We need the motor gear for the base axis of a welding robot, 400 a year. It sits on a servomotor shaft and drives a large centre gear.

All heights run from the motor's flange face along the shaft:
- Shaft: 32 mm across, with a shoulder at 5 mm, its end at 65 mm and an M12 thread in that end. Its key is 10 × 8 × 50 mm and stands 3 mm proud, from 10 to 60 mm.
- Centre gear: module 3, 96 teeth, 20° pressure angle, from 40 to 64 mm, on an axis 174 mm away. Its teeth are already thinned by 0.05 mm; the pair should have 0.1 mm of backlash.
- A fixed face and a turning one both lie at 85 mm. Nothing may touch them, including whatever holds the gear on.

The torque is 30 N m in steady work and 68 N m at peak, reversing constantly, at up to 4,000 rpm in grease. Noise and lost motion both matter.

The centre distance fixes the count: 2 × 174 / 3 − 96 = 20 teeth. The face is 30 mm wide, which covers the 24 mm mate by 3 mm at each side. Behind it a plain hub, 50 mm across, reaches back to the shaft's shoulder.

At 68 N m the tooth force is 68 / 0.03 = 2,270 N. Over 24 mm of face that bends the teeth at about 100 MPa. The key's side sees 4,250 N on 3 × 40 mm, or 35 MPa.

The gear is 62 mm long, so it ends 2 mm past the shaft and an end washer clamps the gear, not the shaft.

I turn it from heat-treated 42CrMo4, broach the keyway and grind the bore. The teeth are hobbed last, located on that bore, so they run true at speed. No hardening follows, as it could distort them or close the bore. At 68 N m the flanks see 190 × 2.5 × √(2,270 / (24 × 60) × 5.8 / 4.8) = 655 MPa, or 740 MPa with 1.28 times the load for shocks and uneven contact, which this steel bears at 30 HRC. Each tooth is thinned by 0.05 mm for its half of the backlash.

The part in build123d (millimetres):

```python
"""J1 pinion. Heights start at the shaft's shoulder, 5 mm from the motor's flange face, and run toward the shaft's end."""

import math
from collections import namedtuple
from build123d import *

X, Y, Z = Vector(1, 0, 0), Vector(0, 1, 0), Vector(0, 0, 1)
POSE = {"J1": 15, "J2": -44, "J3": -13, "J4": 0, "J5": -22, "J6": 0}
LEAD = 0.8
TIGHT = 0.01
Key = namedtuple("Key", "shaft width height sunk length")  # DIN 6885
KEY_45, KEY_32, KEY_30, KEY_24, KEY_15 = Key(45, 14, 6, 4, 28), Key(32, 10, 8, 5, 50), Key(30, 8, 5, 3, 16), Key(24, 8, 7, 4, 36), Key(15, 5, 5, 3, 12)
KEY_ROOM = 0.2
Motor = namedtuple("Motor", "square corner pilot circle screw flange length brake cap_d cap key reach end_screw rotor socket power signal way")
MAIN_MOTOR = Motor(174, 48, 114.3, 200, 12, 18, 230, 56, 104, 38, KEY_32, 65, 12, 100, 40, (107, 0, -202), (68, 0, -249), X)
WRIST_MOTOR = Motor(130, 38, 110, 145, 8, 14, 190, 48, 64, 36, KEY_24, 50, 8, 72, 23, (49, 0, -210), (0, 0, -240), -Z)
MOTOR_COLLAR = 5
INPUT_GEAR = (50, 100)  # J2 and J3: across, long
Gear = namedtuple("Gear", "module teeth width")
J1_PINION = Gear(3, 20, 30)
WRIST_PINION = Gear(2, 42, 22)
BACKLASH = 0.05
GEAR_CASE_X = (100, 240, 300)
Train = namedtuple("Train", "key bore start end where wheel hub keys seats ring", defaults=(None,))
SnapRing = namedtuple("SnapRing", "at bore outside thick")
TRAIN = {
    "J4": Train(KEY_45, 33, 220, 898, 225, 200, (66, 92), (21,), ((72, 102, TIGHT),), SnapRing(88, 43.8, 48.4, 1.5)),
    "J5": Train(KEY_30, 18, 182, 920, 135, 165, (48, 40), (9.5,), ((23, 37, TIGHT), (37, 47, 1))),
    "J6": Train(KEY_15, 0, 108, 938, 45, 132, (32, 37), (48,), ((61, 73, TIGHT), (73, 83, 1), (690, 708, -TIGHT))),
}


def toward(axis, angle):
    """A unit vector square to axis: from x toward y about Z, from x toward z about Y, from y toward z about X."""
    u, v = (Y, Z) if axis.X else (X, Z) if axis.Y else (X, Y)
    return u * math.cos(math.radians(angle)) + v * math.sin(math.radians(angle))


MOTOR = {j: WRIST_MOTOR if j in TRAIN else MAIN_MOTOR for j in POSE}
PINION_LENGTH = {"J1": 62, "J2": INPUT_GEAR[1], "J3": INPUT_GEAR[1], **{j: t.wheel + 20 - GEAR_CASE_X[0] - MOTOR_COLLAR for j, t in TRAIN.items()}}


def sketch(plane, corners):
    """A polygon on a plane, with its corners rounded."""
    with BuildSketch(plane) as outline:
        with BuildLine():
            Polyline([c[:2] for c in corners], close=True)
        make_face()
        for u, v, radius in (c for c in corners if len(c) > 2):
            fillet(outline.vertices().sort_by_distance((u, v, 0))[0], radius)
    return outline.sketch


def across(axis, height):
    """The sketch plane square to an axis: (x, y) for Z, (x, z) for Y, (y, z) for X."""
    return Plane(axis * height, x_dir=toward(axis, 0), z_dir=-Y if axis.Y else axis)


def box(u0, u1, v0, v1, radius=0):
    return [(u, v, radius)[:3 if radius else 2] for u, v in ((u0, v0), (u1, v0), (u1, v1), (u0, v1))]


def pad(corners, axis, start, end, mode=Mode.ADD):
    """Extrudes an outline along an axis."""
    return extrude(sketch(across(axis, start), corners), amount=end - start, dir=axis, mode=mode)


def turn(corners, axis=Z, origin=(0, 0, 0), mode=Mode.ADD):
    """Revolves an outline of (radius, height) about an axis."""
    side = toward(axis, 250)
    return revolve(sketch(Plane(origin, x_dir=side, z_dir=side.cross(axis)), corners), Axis(origin, axis), mode=mode)


def keyway_top(key):
    return key.shaft / 2 - key.sunk + key.height + KEY_ROOM


def keyway(key, start, end):
    pad(box(0, keyway_top(key), -key.width / 2, key.width / 2), Z, start, end, Mode.SUBTRACT)


def half_tooth(module, teeth, radius, backlash):
    """Half the angle, in radians, that a 20 degree involute tooth spans at a radius."""
    pitch_r, pressure = module * teeth / 2, math.radians(20)
    roll = math.acos(min(pitch_r * math.cos(pressure) / radius, 1))
    return (math.pi * module / 2 - backlash) / (2 * pitch_r) + math.tan(pressure) - pressure - math.tan(roll) + roll


def tip_radius(gear):
    return gear.module * (gear.teeth / 2 + 1)


def tooth_gap(gear, backlash):
    """The section of one gap, on +x."""
    m, z = gear.module, gear.teeth
    root, over = m * (z / 2 - 1.25), tip_radius(gear) + 0.2
    foot = max(root, m * z / 2 * math.cos(math.radians(20)))

    def flank(radius, side):
        return toward(Z, side * math.degrees(math.pi / z - half_tooth(m, z, radius, backlash))) * radius

    with BuildSketch() as gap:
        with BuildLine():
            for side in (1, -1):
                Spline([flank(foot + (over - foot) * k / 4, side) for k in range(5)])
                if foot > root:
                    Line(flank(root, side), flank(foot, side))
            Line(flank(root, 1), flank(root, -1))
            Polyline(flank(over, 1), X * (over + m), flank(over, -1))
        make_face()
    return gap.sketch


def tooth_gaps(gear, start, backlash=BACKLASH):
    """Cuts the gaps of a spur gear; a tooth stands on +x."""
    gap = tooth_gap(gear, backlash)
    with BuildSketch(Plane.XY.offset(start)) as gaps:
        with PolarLocations(0, gear.teeth, 180 / gear.teeth):
            add(gap)
    extrude(gaps.sketch, amount=gear.width, dir=Z, mode=Mode.SUBTRACT)


def bored(bore, length, outside):
    """A turned outline: the outside's corners, closed by a bore with a lead-in at each end."""
    r = bore / 2
    return [(r + LEAD, 0), *outside, (r + LEAD, length), (r, length - LEAD), (r, LEAD)]


def pinion_outline(j):
    gear, key, length = (J1_PINION if j == "J1" else WRIST_PINION), MOTOR[j].key, PINION_LENGTH[j]
    hub = key.shaft / 2 + 9
    return bored(key.shaft, length, [(hub, 0), (hub, length - gear.width), (tip_radius(gear), length - gear.width), (tip_radius(gear), length)])


j = "J1"

gear = J1_PINION if j == "J1" else WRIST_PINION
with BuildPart() as part:
    turn(pinion_outline(j))
    tooth_gaps(gear, PINION_LENGTH[j] - gear.width)
    keyway(MOTOR[j].key, 0, PINION_LENGTH[j])

result = part.part
```
